- Gives a shackle a hold on the end wall of a 172 kg tracked robot, for towing and recovery.
- Wall: vertical, 4 mm aluminium 5052 plate. Its outer face is the datum.
- Shackle: 8 mm pin, horizontal and parallel to the wall. The jaw is 9 mm wide, and the bosses round the pin are 18 mm across. They must swing freely past the wall.
- The pin's axis may lie at most 25 mm from the wall.
- Load: 1,500 N on one lug, straight away from the wall.
- Outdoors, wet, with grit and some heat.
- 160 a year.

The pull is small, so the shackle's jaw sets the thickness: 8 mm plate leaves 1 mm of play in 9. It is laser cut from 5052, the wall's own alloy, and welded on edge to the wall.

The 9 mm hole sits 18 mm out, which leaves 9 mm between the shackle's bosses and the wall. There is 7.5 mm of metal ahead of the hole. The pin presses with 1,500 / (8 × 8) = 23 MPa, and the section beside the hole carries 1,500 / (16.6 × 8) = 11 MPa. The root widens to 28 mm to give the weld length, and the nose is rounded so that the bow can swing round it.

The lug is for straight pulls. The same load square to the plate would bend the root with about 90 MPa, roughly the yield of welded 5052.

The part in OpenSCAD (millimetres):

```openscad
// Tow lug, drawn lying on its side: x = 0 is the wall's outer face, x points away from the wall, and the pin lies along z.

$fn = 96;

CLEAR = 9;  // M8, ISO 273 medium
LUG_T = 8;
LUG_REACH = 18;
WALL_W = 28;  // width at the wall
END_W = 24;   // width at the free end, before rounding
END_R = 11;
eps = 0.01;

module outline() {
    hull() {
        offset(r = END_R) offset(delta = -END_R)
            polygon([
                [0, -WALL_W / 2],
                [LUG_REACH + 12, -END_W / 2],
                [LUG_REACH + 12, END_W / 2],
                [0, WALL_W / 2]
            ]);
        // keeps the corners at the wall sharp
        polygon([[0, -WALL_W / 2], [LUG_REACH, 0], [0, WALL_W / 2]]);
    }
}

module lug() {
    difference() {
        translate([0, 0, -LUG_T / 2])
            linear_extrude(height = LUG_T)
                outline();
        translate([LUG_REACH, 0, 0])
            cylinder(d = CLEAR, h = LUG_T + 2 * eps, center = true);
    }
}

lug();
```
